A household robot is charged through a barrel socket in its side wall. This part frames the socket and keeps it in line with the plug.

Datum: the socket's axis; y up, z outward. Sizes in mm.
- Wall: 2.5 thick, outer surface at z = 0.5 on the axis, curved to a radius of 140. Its notch is 15.4 wide at the foot, 15.0 at the top, and reaches up to y = 9.4. It is open below.
- The lower housing's rim closes the notch at y = −6.6.
- Socket: 9 wide, from y = −6.5 to 4.5, front at z = −1.7, mouth 6.4 across. Its solder tabs and leads point down. A post behind it takes the plug's push. A rest on the lower housing, 5.6 wide, carries it from below between z = −6.3 and −4.7.
- A tight plug may pull outward with 30 N.
- Seen from outside, black; fitted from above before the upper shell goes on.
- 50,000 a year.

The wall's notch is open below, so the holder can stand on the lower rim and be trapped when the shell comes down. It needs no screw.

I mould it in black ABS. The visible block is 14.8 mm wide, which leaves 0.1 mm a side at the notch's narrow top. Behind the wall a flange 19 mm wide and 1.3 mm thick laps both sides and the top. It takes the plug's pull: 30 N over about 60 mm² of flange root is 0.5 MPa in shear.

The socket sits in a pocket behind a front plate 1.7 mm thick, with a chamfered hole of 6.4 mm for the plug. A short sleeve carries the pocket's walls back to z = −6.5. The pocket is open below, so the holder slips down over a socket that already has its leads. It has 0.6° of draft and about 0.1 mm of play round the socket.

Left solid, block and flange would form a lump above the pocket, 4.6 mm high and 4 mm thick beside the plate's 1.7 mm, and a leg 2.8 mm wide on each side of it. All three would sink in the visible face. So a groove is cored from behind, round the top and sides of the sleeve. It is 2.3 mm deep, which leaves 1.7 mm at the face, and measures 2.7 mm above the sleeve and 0.8 mm beside it. The walls on both sides of it are about 1 mm thick, 0.6 of the plate.

The outer walls now carry the flange. If it bears on the upper shell only at its two side edges, each takes 15 N, 2.6 mm from the middle of a wall 15.9 mm long and 1 mm thick. That bends the wall with 15 × 2.6 / 2.6 mm³ = 15 MPa; ABS yields at about 40 MPa.

CAD program (FreeCAD, mm):

```python
"""Jack holder. Its face lies on z = 0 with the jack's axis along z; y is up."""

import math
import FreeCAD as App
import Part
from FreeCAD import Vector

SKIN = 2.5
DRAFT = 1
LEAST_DRAFT = 0.6
LEAD_IN = 0.3
SPLIT = 30
JACK_Z = 36.6
JACK_WIDE = 15
JACK_TOP = 46
JACK_PLATE = 1.7
SOCKET_WIDE = 9
SOCKET_HIGH = 11
SOCKET_AXIS = 6.5
SOCKET_MOUTH = 6.4


def tan(degrees):
    return math.tan(math.radians(degrees))


def rectangle(x0, x1, y0, y1, z):
    return Part.makePolygon([Vector(x0, y0, z), Vector(x1, y0, z), Vector(x1, y1, z), Vector(x0, y1, z), Vector(x0, y0, z)])


def drafted(x0, x1, y0, y1, z0, z1, draft=DRAFT):
    """The rectangle drawn from z0 to z1, narrowing on the way."""
    d = abs(z1 - z0) * tan(draft)
    return Part.makeLoft([rectangle(x0, x1, y0, y1, z0), rectangle(x0 + d, x1 - d, y0 + d, y1 - d, z1)], True, True)


def straight(x0, x1, y0, y1, z0, z1):
    return Part.makeBox(x1 - x0, y1 - y0, abs(z1 - z0), Vector(x0, y0, min(z0, z1)))


low, high, inner = SPLIT - JACK_Z, JACK_TOP - JACK_Z - 0.15, SOCKET_WIDE / 2 + 0.1
roof = SOCKET_HIGH - SOCKET_AXIS + 0.1

holder = straight(0.1 - JACK_WIDE / 2, JACK_WIDE / 2 - 0.1, low, high, 0, -SKIN - 0.2)
flange = straight(-9.5, 9.5, low, high + 1.8, -SKIN - 0.2, -4)  # flange behind the shell's wall
flange = flange.makeFillet(0.8, [e for e in flange.Edges if e.BoundBox.ZLength > 1])
holder = holder.fuse(flange).removeSplitter()

# Cored from behind, so that the face doesn't sink; the sleeve stands in the core's room and leaves a groove round its top and sides
holder = holder.cut(drafted(1.1 - JACK_WIDE / 2, JACK_WIDE / 2 - 1.1, low + 1, high - 1, -4, -JACK_PLATE, LEAST_DRAFT))
sleeve = drafted(-inner - 1, inner + 1, low + 0.2, roof + 1, 0.2 - JACK_PLATE, -6.5)  # sleeve, rooted in the front plate
holder = holder.fuse(sleeve).removeSplitter()
holder = holder.cut(drafted(-inner - 0.05, inner + 0.05, low - 1, roof + 0.05, -7, -JACK_PLATE, LEAST_DRAFT))

# A hole with a lead-in chamfer at its mouth
r = SOCKET_MOUTH / 2
holder = holder.cut(Part.makeCylinder(r, JACK_PLATE, Vector(0, 0, -JACK_PLATE)))
holder = holder.cut(Part.makeCone(r, r + LEAD_IN, LEAD_IN, Vector(0, 0, -LEAD_IN)))

result = holder.removeSplitter()
Part.show(result)
```
